This is the top half of a folding quadcopter's body, 100,000 a year. Positions are in mm from the point midway between the four hinges, nose toward −y; heights are from the ground.

- Meets the lower shell at height 31.5, on a rim from y −89.6 to 59, 65 wide at the head and 49 at the waist. Screws of 1.7 mm come from below at (±19, −71.5), (±25.5, −33) and (±27.8, 49). Round each, the lower shell has a socket 0.8 deep, 4 wide at the middle pair and 4.2 at the others.
- Holds the tops of four hinge journals at (±53, ±63). Each ends at 35.9 and has a 4.8 bore down to 33.5, with a 2 mm screw hole below.
- Arms, top face at 36, open 32° from the x axis and fold 133° toward the waist. A 40 N hand load, 48 from the pivot, lands on a heel 5.3 behind it, which stops against the lower shell.
- Keeps 4 mm camera trunnions, x ±6 to ±8.6, y −78.5, height 26.7, in open saddles.
- Guides a 2.6 x 9.6 button at (0, 43).
- Propellers of radius 69 about (±93.7, ±88.4) sweep above 46. Folded, they lie over the shell about (±43.8, ±15.9), with the blades 33° off the y axis and their inner ends toward the tail. Their undersides rise from 46 near the hub to 49.4 at radius 49 and 50.6 at the tip.

The shell has to cover the electronics and hold four journals without pinching the arms. I mould it in ABS with 1.3 mm walls, 1.4 in the cheeks over the arms. It parts at the seam, and the arm gaps open toward it with edges at 3°, so the mould needs no side cores.

Over each journal a 4.4 mm spigot reaches down to 33.5 and seats in the bore. The screw clamps spigot to journal, and the collar stays at 36.05, just clear of the arm. The spigot's 0.4 mm of play lets four hinges and six screws line up despite shrinkage.

The arm's heel lands on the lower shell, and draft keeps it 0.2 mm off this one. A rib thickens the shoulder wall there, to back up the stop if the lower wall gives. Two more ribs reach below the seam and end 0.15 mm above the camera's trunnions, so closing the shell traps them. A 1.3 mm collar inside the roof guides the button, with a flared mouth to lead it in. Short spigots round the body screws' pilots locate the two shells.

CAD program (build123d, mm):

```python
"""Upper shell. Right is +x, as seen facing the nose."""

import functools
import math
from build123d import *

SHELL = 1.3
DRAFT = 1.5  # outer walls
CORE_DRAFT = 0.75  # bosses, ribs and bores
SHUT_OFF = 3  # edges of openings at which the core shuts on the cavity
CORNER_R, RIB_R, NOOK_R = 0.7, 0.4, 0.3  # inside corners between walls; roots of ribs and bosses; and where those stand close to a wall
SEAM = 31.5  # height at which the two shells meet
PIVOT_X, PIVOT_Y = 53, 63
SWEEP = 32  # open arm to the x axis
FOLD = 133  # open to folded
CAMERA_Y, CAMERA_Z = -78.5, 26.7  # tilt axis
HEAD_PLAN = ((17.3, -89.6), (31.3, -72.3), (32.4, -26), (26.2, -19.2))
CANOPY_PLAN = ((16.8, -89), (28.6, -74.4), (30.5, -24.2), (25.8, -19.6))
CANOPY_STEP, CANOPY_SEAM = 1, (28.2, 28.9, 0.25)  # its seam runs on down the corners of the nose: from x, to x, depth
TAIL_Y, TAIL_FACET = 59, 39.6  # above that height the tail leans forward
SPINE_PLAN = ((18.6, -30), (18.3, -15), (15.4, 24), (15.3, 45), (14.6, TAIL_Y))
TAIL_PLAN, TAIL_TOP = ((24.6, 33.5), (24.2, TAIL_Y)), 34
ROOF = ((-91, 39.7, 11.6, 39.4, 14.1, 39.2, 38.3, 37),
        (-82, 42.5, 12, 42.1, 14.3, 41.9, 40.5, 38.7),
        (-72, 45, 12.4, 44.5, 14.6, 44.2, 42.4, 40),
        (-50, 48.9, 13, 48.2, 16.4, 46.1, 44.5, 41.4),
        (-28, 50.8, 13, 50, 18.4, 45.4, 45, 42),
        (-6, 51, 12, 50.2, 18.5, 44.3, 44, 41.5),
        (16, 50.2, 10.8, 49.5, 17.1, 43.8, 43, 40.6),
        (38, 48.4, 9.8, 47.8, 14.8, 43.7, 42.6, 40.4),
        (60, 44.6, 8.6, 44.1, 11.9, 42, 40.8, 39))
DECK_X, SPINE_BLEND, CROWN = (25, 35), 1.6, max(section[1] for section in ROOF)
WAIST_Y = -30  # where the waist begins, inside the head
WAIST = ((SEAM, ((25.7, WAIST_Y), (24.6, 33.5), (10, 33.5))), (40.2, ((25.5, WAIST_Y), (24.3, 33), (10, 33))),
         (43.8, ((19.5, WAIST_Y), (19.2, 29.5), (10, 24))), (44.9, ((12, WAIST_Y), (12, 22), (10, 20))))
CORNER_POSTS = ((23.9, 29.9), (23.7, -18.6), (29.7, -59.2))  # stiffen the corners between shoulders, waist and head
VALLEY_RIB = (13.4, 24, 31, 32.2)  # under the valley between waist and fin: from x, to x, from y, to y
FIN = ((37.6, ((10, 27), (21.5, 29.5), (43.8, 61.2), (38.8, 63.8), (10, 48.2))),
       (46, ((10, 34), (17.4, 34.6), (36.8, 60.6), (36.2, 61), (10, 47.4))))
FIN_RIDGE = ((14.8, 43.8, 43.3), (36, 58.8, 43.2))
FIN_EDGES = ((22, 36.6, 42), (14.6, 51.6, 42.3))  # a point of its front and of its rear facet
RAMP = ((39.2, ((29, -58.6), (35.2, -61.4), (36.2, -41.4), (29, -36.4))), (42, ((29, -58), (31, -59), (31.8, -39.4), (29, -37.2))))
GILL, GILL_DEPTH = ((27.2, -47.2), (27.2, -40.4), (19.6, -48.2), (17.6, -62.8), (18.9, -63), (20.8, -52.4)), 0.3
BODY_SCREWS = ((19, -71.5), (25.5, -33), (27.8, 49))  # right side
SPIGOT = 0.8
CHEEK_R, CHEEK_EDGE, CHEEK_T = 9, 1.4, 1.4
CHEEK_TOP = 39.6
SHOULDER = {"front": (34, 3.5, 3.5), "rear": (52, 6, 2)}  # length; flare of the open and of the shut side
ARM_BOTTOM, ARM_TOP = 26, 36
HINGE_PLAY, RIM_PLAY = 0.15, 0.2  # on the journal and between its collars; between the arm and the cheeks' rims
COLLAR_Z = (ARM_BOTTOM - 0.1, ARM_TOP - 0.1 + HINGE_PLAY)
COLLAR_D = 9.2
PIVOT_SPIGOT_D, PIVOT_SPIGOT_Z, PIVOT_PLAY = 4.4, 33.5, 0.4  # the upper cheek's spigot seats in the journal's end
HEEL = 5.3  # the open stop, behind the pivot
PIVOT_SEAT, PIVOT_BORE = 37.3, 4.3
ROOT_R = 8
ARM_TAPER = 0.8
PIVOT_SCREW = (2, 10, 3.8, 1.65)
PILOT = 1.35
BOSS_D = 3.8
DRUM_W = 12
TRUNNION_D = 4
RING_GAP = 0.82
SADDLE_X = DRUM_W / 2 + RING_GAP
BUTTON_Y = 43
BUTTON_SIZE = (2.6, 9.6)
BUTTON_GUIDE = 44.6


def tan(degrees):
    return math.tan(math.radians(degrees))


def both(*points):
    """Points of the right side with their mirror images."""
    return [(side * x, y) for x, y in points for side in (1, -1)]


def whole(half):
    """A right half, nose first, closed into an outline."""
    return [*half, *((-x, y) for x, y in reversed(half))]


def rectangle(x0, x1, y0, y1):
    return [(x0, y0), (x1, y0), (x1, y1), (x0, y1)]


def outline(points, z, inset=0.0):
    """A counter-clockwise polygon at height z, each side moved inward by inset."""
    corners = [Vector(*p, z) for p in points]
    normals = [Vector(0, 0, 1).cross((b - a).normalized()) for a, b in zip(corners, corners[1:] + corners[:1])]
    return Wire.make_polygon([c + (m + n) * (inset / (1 + m.dot(n))) for c, m, n in zip(corners, normals[-1:] + normals, normals)])


def skin(wires):
    return Solid.make_loft(wires, ruled=True)


def block(points, z0, z1, draft=CORE_DRAFT, inset=0.0):
    """A prism with this outline at z0 that narrows toward z1; a negative draft widens it."""
    return skin([outline(points, z0, inset), outline(points, z1, inset + abs(z1 - z0) * tan(draft))])


def post(d, z0, z1, draft=CORE_DRAFT):
    """A round post of diameter d at z0 that narrows toward z1; a negative draft widens it."""
    base = Plane((0, 0, z0), x_dir=(1, 0, 0), z_dir=(0, 0, 1 if z1 > z0 else -1))
    if not draft:
        return Solid.make_cylinder(d / 2, abs(z1 - z0), base)
    return Solid.make_cone(d / 2, d / 2 - abs(z1 - z0) * tan(draft), abs(z1 - z0), base)


def pilot(z0, z1, d=PILOT):
    """The cored hole for a thread-forming screw, with its mouth at z0."""
    return post(d + 0.08, z0, z1)


def ridges(body, where, least=20, way=1):
    """The edges, picked by their middles, at which a body breaks outward by so many degrees or more; on a room, they are the piece's inside corners.

    With way -1, its valleys."""
    first, found = {}, []
    for face in body.faces():
        for edge in face.edges():
            if first.setdefault(edge, face) is not face and where(middle := edge @ 0.5):
                here, there = face.normal_at(middle), first[edge].normal_at(middle)
                if here.get_angle(there) > least and here.cross(there).dot(edge % 0.5) * way > 0:
                    found.append(edge)
    return found


def stand(room, features, rim, radius=RIB_R, where=lambda middle: True):
    """Takes ribs and bosses out of a room that is open at the height rim, and rounds their roots: all, or those picked by their middles."""
    skins = [(feature.bounding_box(), feature.shell()) for feature in features]
    on_feature = lambda point: any(all(a - 0.01 < v < b + 0.01 for a, v, b in zip(box.min, point, box.max)) and shell.distance_to(point) < 0.001 for box, shell in skins)
    add(features, mode=Mode.SUBTRACT)
    fillet(ridges(room.part, lambda middle: abs(middle.Z - rim) > 0.01 and where(middle) and on_feature(middle)), radius)


def at_points(shape, *points):
    return [Pos(*point) * shape for point in points]


def paired(*shapes):
    """Shapes of the right side with their mirror images."""
    return [*shapes, *(shape.mirror(Plane.YZ) for shape in shapes)]


def paddle(radius, end, flare_left, flare_right, z, heel=0.0):
    """A round end about the origin and two tangent sides that run to x = end. heel squares the right side off."""
    way = math.copysign(1, end)
    a, b = (Vector(-way * radius * math.sin(math.radians(f)), side * radius * math.cos(math.radians(f)), z)
            for f, side in ((flare_left, 1), (flare_right, -1)))
    c, d = Vector(end, a.Y + abs(end - a.X) * tan(flare_left), z), Vector(end, b.Y - abs(end - b.X) * tan(flare_right), z)
    corners = [b, d, c, a]
    if heel:
        corners[:1] = [Vector(-heel, -math.sqrt(radius**2 - heel**2), z), Vector(-heel, b.Y + heel * tan(flare_right), z)]
    lines = [Edge.make_line(p, q) for p, q in zip(corners, corners[1:])]
    return Wire([*lines, Edge.make_three_point_arc(a, (-way * radius, 0, z), corners[0])])


def hinge_place(end):
    """The right hinge at this end; the left one is its mirror image."""
    return Location((PIVOT_X, -PIVOT_Y, 0), (0, 0, -SWEEP)) if end == "front" else Location((PIVOT_X, PIVOT_Y, 0), (0, 0, SWEEP))


def at_hinges(shape, ends=("front", "rear")):
    """Copies of a shape, drawn in an arm's frame, at the right and left hinges."""
    right = [(shape if end == "front" else shape.mirror(Plane.XZ)).moved(hinge_place(end)) for end in ends]
    return [*right, *(copy.mirror(Plane.YZ) for copy in right)]


def shoulders(levels):
    """The four shoulders through levels of (z, inset)."""
    return [copy for end, (length, *flares) in SHOULDER.items()
            for copy in at_hinges(skin([paddle(CHEEK_R - inset, -length, *flares, z) for z, inset in levels]), [end])]


def arm_gap(z, toward):
    """The room in which an arm swings, from the seam side to the cheek at z. Its ends back up the two stops, which are in the lower shell."""
    side = FOLD - ARM_TAPER  # the side of the folded arm that faces the body
    edge = lambda y: ((y * math.cos(math.radians(side)) - ROOT_R) / math.sin(math.radians(side)), y)
    knee = (ROOT_R - HEEL * math.sin(math.radians(side))) / math.cos(math.radians(side))
    return block([(-HEEL, -12), (12, -12), (12, 14), edge(14), (-HEEL, knee)], z, SEAM + toward, -SHUT_OFF)


def stop_rib(z):
    """Thickens the end of a shoulder's shut wall, behind the arm's heel."""
    return block(rectangle(-HEEL - 1.7, -HEEL + 1, -CHEEK_R - 0.5, -6.8), SEAM, z, -CORE_DRAFT)


def waist_webs(z):
    """Carry the waist's walls on inside the head, as far as its rear screws."""
    (x, y), end = BODY_SCREWS[1], HEAD_PLAN[-1][1]
    return paired(block(rectangle(x - SHELL - 0.1, x - 0.1, y, end), SEAM, z, -0.6))


@functools.cache
def roof(inset):
    """The spine with its flanks and the deck of the head, from nose to tail."""
    sections = []
    for y, crown, x1, z1, x2, z2, z3, z4 in ROOF:
        at = lambda side, x, z: Vector(side * x, y, z - 1.08 * inset)
        x1, x2 = x1 - 0.45 * inset, x2 - 0.45 * inset
        brow = lambda side: at(side, x1 - SPINE_BLEND, crown - (crown - z1) * (1 - SPINE_BLEND / x1)**2)
        edges = [Edge.make_three_point_arc(brow(-1), at(1, 0, crown), brow(1))]
        for side in (1, -1):
            corner, foot, brim, base = at(side, x1, z1), at(side, x2, z2), at(side, DECK_X[1], z4), Vector(side * DECK_X[1], y, SEAM - 2)
            flank = corner + (foot - corner).normalized() * SPINE_BLEND
            edges += [Edge.make_three_point_arc(brow(side), (brow(side) + 2 * corner + flank) / 4, flank), Edge.make_line(flank, foot),
                      Edge.make_three_point_arc(foot, at(side, DECK_X[0], z3), brim), Edge.make_line(brim, base)]
        sections.append(Wire([*edges, Edge.make_line(base, (DECK_X[1], y, SEAM - 2))]))
    return Solid.make_loft(sections)


def fin(inset, radius=0.0):
    """The faceted fairing on the right rear shoulder."""
    with BuildPart() as fairing:
        add(skin([outline(points, z, inset) for z, points in FIN] if not inset else
                 [outline(FIN[0][1], FIN[0][0], inset * 1.3), outline([(10, 34), (17, 35), (32, 56.4), (31.4, 57.2), (10, 46.4)], FIN[1][0], inset * 0.2)]))
        a, b = map(Vector, FIN_RIDGE)
        for point, way in zip(FIN_EDGES, (-1, 1)):
            split(bisect_by=Plane(a, z_dir=(b - a).cross(Vector(point) - a) * way).offset(-inset), keep=Keep.BOTTOM)
        if radius:
            fillet(ridges(fairing.part, lambda middle: middle.Z > FIN[0][0] + 0.01 and middle.X > 11), radius)
    return fairing.part


def under_roof(plan, inset, step=0.0, radius=0.0):
    """What stands on an outline of the seam, up to so far under the roof."""
    with BuildPart() as body:
        add(block(whole(plan), SEAM, CROWN + 2, DRAFT, inset))
        add(roof(inset + step), mode=Mode.INTERSECT)
        if radius:
            fillet(ridges(body.part, lambda middle: middle.Z > SEAM + 1), radius)
    return body.part


@functools.cache
def upper_hull(inset, radius=0.0):
    """The upper shell as one filled body; with an inset, the room inside it, and with a radius, rounded in the corners of head and fins."""
    cheek = inset * CHEEK_T / SHELL
    with BuildPart() as hull:
        add(under_roof(SPINE_PLAN, inset))
        split(bisect_by=Plane((0, TAIL_Y - 0.1, TAIL_FACET), z_dir=(0, 1, 0.75)).offset(-inset), keep=Keep.BOTTOM)
        add([under_roof(CANOPY_PLAN, inset, radius=radius), under_roof(HEAD_PLAN, inset, CANOPY_STEP, radius)])
        add(skin([outline(whole(plan), z - sink * inset, pull * inset) for (z, plan), sink, pull in zip(WAIST, (0, 0.55, 0.95, 1), (1, 1, 0.45, 0.2))]))
        add(block(whole(TAIL_PLAN), SEAM, TAIL_TOP - inset, DRAFT, inset))
        add(shoulders(((SEAM, inset), (CHEEK_TOP - CHEEK_EDGE - 0.4 * cheek, inset + 0.15), (CHEEK_TOP - cheek, CHEEK_EDGE + 0.6 * inset))))
        add(paired(fin(inset, radius)))
        if not inset:
            ramp = skin([outline(points, z) for z, points in RAMP])
            add([ramp, ramp.mirror(Plane.YZ)])
    return hull.part


def button_outline(grow, z):
    with BuildSketch(Plane.XY.offset(z)) as slot:
        with Locations((0, BUTTON_Y)):
            SlotOverall(BUTTON_SIZE[1] + 2 * grow, BUTTON_SIZE[0] + 2 * grow, rotation=90)
    return slot.sketch


def upper_wells():
    """What is sunk into the upper shell from above: the pivot screws' wells and the button's slot."""
    with BuildPart() as wells:
        with Locations(*both((PIVOT_X, PIVOT_Y), (PIVOT_X, -PIVOT_Y))):
            add(post(PIVOT_BORE, PIVOT_SEAT, CHEEK_TOP + 1, -DRAFT))
        extrude(button_outline(0.3, BUTTON_GUIDE + 6), amount=-6.5, taper=1)
    return wells.part


def canopy_seams():
    """A groove down each corner of the nose."""
    x0, x1, depth = CANOPY_SEAM
    strip = block(rectangle(x0, x1, CANOPY_PLAN[0][1], CANOPY_PLAN[1][1]), SEAM, CROWN, -DRAFT) - block(whole(HEAD_PLAN), SEAM, CROWN, DRAFT, depth)
    return [strip, strip.mirror(Plane.YZ)]


pivots = both((PIVOT_X, PIVOT_Y), (PIVOT_X, -PIVOT_Y))
with BuildPart() as room:
    add(upper_hull(SHELL, CORNER_R))
    fillet(ridges(room.part, lambda middle: middle.Y > TAIL_Y - 5 and abs(middle.X) < TAIL_PLAN[1][0] and SEAM + 0.01 < middle.Z < TAIL_FACET - 2, 70), CORNER_R)
    front_boss, middle_boss, rear_boss = at_points(post(BOSS_D, SEAM - 1, 50, -CORE_DRAFT), *BODY_SCREWS)
    keeper = block(rectangle(SADDLE_X, SADDLE_X + SHELL, CAMERA_Y - 1.7, CAMERA_Y + 1.7), CAMERA_Z + TRUNNION_D / 2 + 0.15, 43, -0.6)  # over a trunnion of the camera
    guide = extrude(button_outline(0.3 + SHELL, BUTTON_GUIDE), amount=5, mode=Mode.PRIVATE)  # of the button
    stand(room, [*paired(front_boss, keeper), guide, *at_hinges(stop_rib(CHEEK_TOP))], SEAM)
    posts = at_points(post(BOSS_D - 0.4, SEAM, CROWN, -CORE_DRAFT), *CORNER_POSTS)
    stand(room, [*paired(middle_boss, *posts), *waist_webs(CROWN)], SEAM, NOOK_R, lambda middle: middle.Z < ARM_TOP or abs(middle.Y - BODY_SCREWS[1][1]) < 3)
    add(paired(rear_boss, block(rectangle(*VALLEY_RIB), CHEEK_TOP - CHEEK_T + 0.2, CROWN, -CORE_DRAFT)), mode=Mode.SUBTRACT)
with BuildPart() as shell:
    add(upper_hull(0))
    fillet(ridges(shell.part, lambda middle: middle.Y > TAIL_Y - 9 and middle.Z < TAIL_TOP + 3, 70, -1), CORNER_R)  # roots of the rear shoulders
    fillet(ridges(shell.part, lambda middle: middle.Y < 0 and middle.Z < ARM_TOP, 70, -1), RIB_R)  # where the front shoulders and the waist meet the head
    add(room.part, mode=Mode.SUBTRACT)
    add(at_hinges(arm_gap(ARM_TOP + RIM_PLAY, -1)), mode=Mode.SUBTRACT)
    with Locations(*pivots):
        add([post(COLLAR_D - 0.2, COLLAR_Z[1], CHEEK_TOP - CHEEK_T / 2, -CORE_DRAFT), post(PIVOT_SPIGOT_D, COLLAR_Z[1], PIVOT_SPIGOT_Z, 0)])
        add(post(PIVOT_SCREW[0] + PIVOT_PLAY, PIVOT_SPIGOT_Z, CHEEK_TOP, -0.55), mode=Mode.SUBTRACT)
    add([upper_wells(), *canopy_seams()], mode=Mode.SUBTRACT)
    rims = shell.edges().filter_by(GeomType.CIRCLE).filter_by_position(Axis.Z, PIVOT_SPIGOT_Z - 0.01, PIVOT_SPIGOT_Z + 0.01)
    chamfer(rims.filter_by(lambda e: e.radius > PIVOT_SCREW[0]), 0.3)
    extrude(button_outline(0.7, BUTTON_GUIDE), amount=0.5, taper=45, mode=Mode.SUBTRACT)  # leads the button in
    with Locations(*both(*BODY_SCREWS)):  # spigots that locate the two shells
        add(post(BOSS_D, SEAM + 0.5, SEAM - SPIGOT, 0))
        add(pilot(SEAM - SPIGOT, SEAM + 7), mode=Mode.SUBTRACT)
    add(paired(keeper.split(Plane.XY.offset(SEAM), Keep.BOTTOM)))
    gills = [block(points, 41, 50, 0) for points in (GILL, [(-x, y) for x, y in reversed(GILL)])]
    add([gill - roof(GILL_DEPTH) for gill in gills], mode=Mode.SUBTRACT)

result = shell.part
```
